Two of these form the ring round an underwater vehicle's propeller, guarding the blade tips and adding thrust; at 60 a year, they come from a shop whose lathe swings 300 mm and which has little money for tooling. They fit on a fixed metal rim, Ø326 outside and 49 mm long, with a Ø280 bore at its rear face. From that face five M4 screws for each half stand 8 mm aft, at radius 153 and at 31°, 67°, 103°, 139° and 175° from the joint. The blades, Ø275, sweep from 14 to 70 mm behind the face and need about 2.5 mm of clearance. Each half is pushed forward with up to 330 N, or pulled aft with as much when the propeller reverses.

A full ring would be too wide for the lathe, and a mould would not pay at 60 a year. Each half is milled from an acetal block, which cannot corrode against the metal rim.

The bore continues the rim's Ø280, which leaves 2.5 mm round the blades. Outside, the duct tapers on a 720 mm arc from Ø341 to Ø289 over 193 mm, with a rounded nose ahead and a 4.5 mm edge behind.

The front is recessed to Ø326.6 and slips over the rim. Forward thrust presses the recess's step against the rim's rear face, so the screws carry load only astern, 330 / 5 = 66 N each. They hold in metal inserts, set in Ø5 holes 10 mm deep, since bare plastic threads would wear.

One joint face takes two Ø4 dowels and the other has two slightly larger holes for its mate's. Both halves are therefore the same part, and a damaged one is replaced alone.

The model, in FreeCAD:

```python
"""Duct half.

Z points aft from the duct's front edge, so the rim's rear face lies at Z = 56. The joint lies in the XZ plane, and the screws' angles
run from +X toward +Y. DUCT_AT and THROAT_AT are the places of the front edge and of the rim's rear face along the vehicle.
"""

import math
import FreeCAD as App
import Part
from FreeCAD import Vector


class Bolts:
    """A bolt circle: thread size, radius, number of holes and the angle of the first."""

    def __init__(self, size, r, count, first=0):
        self.size, self.r, self.count, self.first = size, r, count, first

    @property
    def points(self):
        return [polar(self.r, self.first + k * 360 / self.count) for k in range(self.count)]


def polar(r, angle):
    return r * math.cos(math.radians(angle)), r * math.sin(math.radians(angle))


DRILL_POINT = 140


def point_length(d, angle=DRILL_POINT):
    return d / 2 / math.tan(math.radians(angle / 2))


DOWEL_D = 4
DOWEL_SEAT = 6
DOWEL_ROOM = (4.2, 5.5)
FIRST_VANE = 67
DUCT_AT, DUCT_L, DUCT_R, DUCT_END_R, DUCT_ARC, DUCT_NOSE = 802, 193, 170.5, 144.5, 720, 3
SEAM_ANGLE, SEAM_WIDTH, SEAM_DEPTH = 54, 1, 0.8
THROAT_R = 140
THROAT_AT = 858
RIM_R = 163
RIM_PLAY = 0.3
DUCT_BOLTS = Bolts(4, 153, 10, 18)
INSERT_L = 8
DUCT_PINS = ((154, 75), (149, 135))
RECESS_R, DUCT_STEP = RIM_R + RIM_PLAY, THROAT_AT - DUCT_AT
DUCT_OUTLINE = [
    (RECESS_R + DUCT_NOSE, 0, DUCT_NOSE), (DUCT_R - DUCT_NOSE, 0), (DUCT_R, DUCT_NOSE, DUCT_NOSE), (DUCT_END_R, DUCT_L, DUCT_ARC),
    (THROAT_R, DUCT_L), (THROAT_R, DUCT_STEP), (RECESS_R, DUCT_STEP), (RECESS_R, DUCT_NOSE)]


def section(outline):
    """The face of an outline, ready to be revolved about Z.

    A point's third number is the radius of the arc that leads to it, which bulges to the right if positive.
    """
    edges = []
    for before, here in zip(outline[-1:] + outline[:-1], outline):
        start, end = Vector(before[0], 0, before[1]), Vector(here[0], 0, here[1])
        if len(here) > 2:
            chord = end - start
            radius = abs(here[2])
            sagitta = radius - math.sqrt(radius ** 2 - (chord.Length / 2) ** 2)
            right = Vector(chord.z, 0, -chord.x).normalize()
            middle = (start + end) * 0.5 + right * math.copysign(sagitta, here[2])
            edges.append(Part.Arc(start, middle, end).toShape())
        else:
            edges.append(Part.LineSegment(start, end).toShape())
    return Part.Face(Part.Wire(edges))


def drilled(x, z, d, depth):
    """A hole with a drill point, from the joint into the half."""
    into = Vector(0, 1, 0)
    hole = Part.makeCylinder(d / 2, depth, Vector(x, 0, z), into)
    return hole.fuse(Part.makeCone(d / 2, 0, point_length(d), Vector(x, depth, z), into))


def duct_inserts():
    """The rim's screws that go into one half of the duct."""
    first = DUCT_BOLTS.first + FIRST_VANE - SEAM_ANGLE
    return Bolts(DUCT_BOLTS.size, DUCT_BOLTS.r, DUCT_BOLTS.count, first).points[:DUCT_BOLTS.count // 2]


seam_r, seam_end_r = DUCT_R - SEAM_DEPTH, DUCT_END_R - SEAM_DEPTH
duct = section(DUCT_OUTLINE).revolve(Vector(0, 0, 0), Vector(0, 0, 1), 180)

# The seam shows as a fine rebate along both edges
rebate = section([(seam_r, 0), (DUCT_R + 1, 0), (DUCT_R + 1, DUCT_L), (seam_end_r, DUCT_L), (seam_r, DUCT_NOSE, -DUCT_ARC)])
rebate = rebate.translated(Vector(0, -SEAM_WIDTH / 2, 0)).extrude(Vector(0, SEAM_WIDTH, 0))
for angle in (0, 180):
    duct = duct.cut(rebate.rotated(Vector(0, 0, 0), Vector(0, 0, 1), angle))

for x, y in duct_inserts():
    duct = duct.cut(Part.makeCylinder((DUCT_BOLTS.size + 1) / 2, INSERT_L + 2, Vector(x, y, DUCT_STEP)))

# Each half carries the dowels on its +X side, and takes the other half's on its -X side
for r, z in DUCT_PINS:
    duct = duct.cut(drilled(r, z, DOWEL_D, DOWEL_SEAT))
    duct = duct.cut(drilled(-r, z, *DOWEL_ROOM))

result = duct
Part.show(result)
```
